Behind a drawout circuit breaker stand six live contact bays, and this fixed mask covers them except where the breaker's conductors enter. x runs from the middle, z from the underside of the cradle's floor.

The bays open 75 x 65 mm, centred at x = 0 and ±95, z = 102 and 214. The rims of their walls lie in one plane and can back the mask; live fingers start 2.5 mm behind that plane. Conductors of 64 x 20 mm enter on the same centres and may stand 0.8 mm high or low.

Four M6 shoulder posts at x = ±120, z = 146 and 266 screw into the frame, and their 8 mm shoulders can clamp the mask. A moving shutter runs 2.15 mm ahead of the frame's plane, and its guides let it shift 0.35 mm forward or back. Lowered, it has a padlock hole at (132, 165) for a 6 mm shackle, which must pass through the mask too. Side guides leave ±148 mm.

Expect 690 V, traces of arc gas and a finger pressing with 50 N. We need 2,000 a year.

The mask sits 2.5 mm from live copper, so it has to insulate, resist tracking and stay flat. GPO-3 glass-polyester laminate does all three. The part is a plain plate with holes, so it is routed from sheet and needs no mould.

Thickness is 2 mm, which leaves 0.15 mm to the shutter. That is thin, but the bay walls back it round every opening, and the four posts clamp it. GPO-3 sheet can run 0.25 mm over, which closes the gap and pushes the shutter 0.1 mm forward; its guides allow 0.35 mm, and the posts, seated on the mask, move out with it.

The windows are 68 x 23 mm: 2 mm of room at each side of a conductor and 1.5 mm above and below, more than the 0.8 mm by which it can stand off. Their 2.5 mm corners suit the cutter. The plate is 284 x 220 mm, from z = 60 to 280, so it laps the bays by 9.5 mm at the sides and below, and reaches past the upper posts. Post holes of 6.4 mm pass the M6 threads but not the shoulders. A 6.5 mm hole at (132, 165) takes the shackle.

The model, in build123d:

```python
"""Shutter mask. y runs rearward from the breaker's front face; the frame's plane is y = 320."""

import math
from functools import cache
from build123d import *

SIDES = (-1, 1)
ORIGIN = (0, 0)
SHACKLE_HOLE = 6.5
POLE_PITCH = 95
POLES_X = (-POLE_PITCH, 0, POLE_PITCH)
BAR_T = 20
ROWS_Z = (92 + BAR_T / 2, 92 + 112 + BAR_T / 2)
BAYS = [(x, z) for z in ROWS_Z for x in POLES_X]
FRAME_FRONT = 320
MASK_Y = 318
SHUTTER_LOCK = (132, 165)
SHUTTER_POSTS = [(s * 120, z) for s in SIDES for z in (146, 266)]
CONDUCTOR_W = 64


def outline(*corners):
    """A polygon of corners (u, v), or (u, v, radius) where they are rounded."""
    if sum(a[0] * b[1] - b[0] * a[1] for a, b in zip(corners, corners[1:] + corners[:1])) < 0:
        corners = corners[::-1]
    runs = []
    for before, corner, after in zip(corners[-1:] + corners[:-1], corners, corners[1:] + corners[:1]):
        tip, radius = Vector(corner[:2]), corner[2] if len(corner) > 2 else 0
        if radius:
            a, b = (Vector(before[:2]) - tip).normalized(), (Vector(after[:2]) - tip).normalized()
            half = math.acos(a.dot(b)) / 2
            leg = radius / math.tan(half)
            runs.append((tip + a * leg, tip + (a + b).normalized() * (radius / math.sin(half) - radius), tip + b * leg))
        else:
            runs.append((tip,))
    with BuildSketch(mode=Mode.PRIVATE) as sketch:
        with BuildLine():
            for run, following in zip(runs, runs[1:] + runs[:1]):
                if len(run) == 3:
                    ThreePointArc(*run)
                if (following[0] - run[-1]).length > 1e-6:
                    Line(run[-1], following[0])
        make_face()
    return sketch.sketch


def rect(u0, u1, v0, v1, radius=0):
    return outline((u0, v0, radius), (u1, v0, radius), (u1, v1, radius), (u0, v1, radius))


def repeated(shape, places):
    with BuildSketch(mode=Mode.PRIVATE) as sketch:
        with Locations(*places):
            add(shape)
    return sketch.sketch


def rects(width, height, places, radius=0):
    return repeated(rect(-width / 2, width / 2, -height / 2, height / 2, radius), places)


def discs(diameter, places=(ORIGIN,)):
    with BuildSketch(mode=Mode.PRIVATE) as sketch:
        with Locations(*places):
            Circle(diameter / 2)
    return sketch.sketch


def pad(axis, start, end, sketch, draft=0, mode=Mode.ADD):
    """Extrudes the sketch from start to end along the axis; with draft it narrows on the way."""
    plane, sign = {"x": (Plane.YZ, 1), "y": (Plane.XZ, -1), "z": (Plane.XY, 1)}[axis]
    faces = [face if face.normal_at().Z > 0 else -face for face in sketch.faces()]
    prism = extrude(faces, abs(end - start), taper=draft, mode=Mode.PRIVATE)
    if (end - start) * sign < 0:
        prism = prism.mirror(Plane.XY)
    add(prism.moved(plane.offset(start * sign).location), mode=mode)


def pocket(axis, start, end, sketch, draft=0):
    pad(axis, start, end, sketch, draft, Mode.SUBTRACT)


def bore(axis, start, end, diameter, places=(ORIGIN,), draft=0):
    pocket(axis, start, end, discs(diameter, places), draft)


@cache
def make_shutter_mask():
    with BuildPart() as piece:
        through = ("y", MASK_Y, FRAME_FRONT)
        pad(*through, rect(-142, 142, 60, 280, 4))
        pocket(*through, rects(CONDUCTOR_W + 4, BAR_T + 3, BAYS, 2.5))
        bore(*through, 6.4, SHUTTER_POSTS)
        bore(*through, SHACKLE_HOLE, [SHUTTER_LOCK])
    return piece.part


result = make_shutter_mask()
```
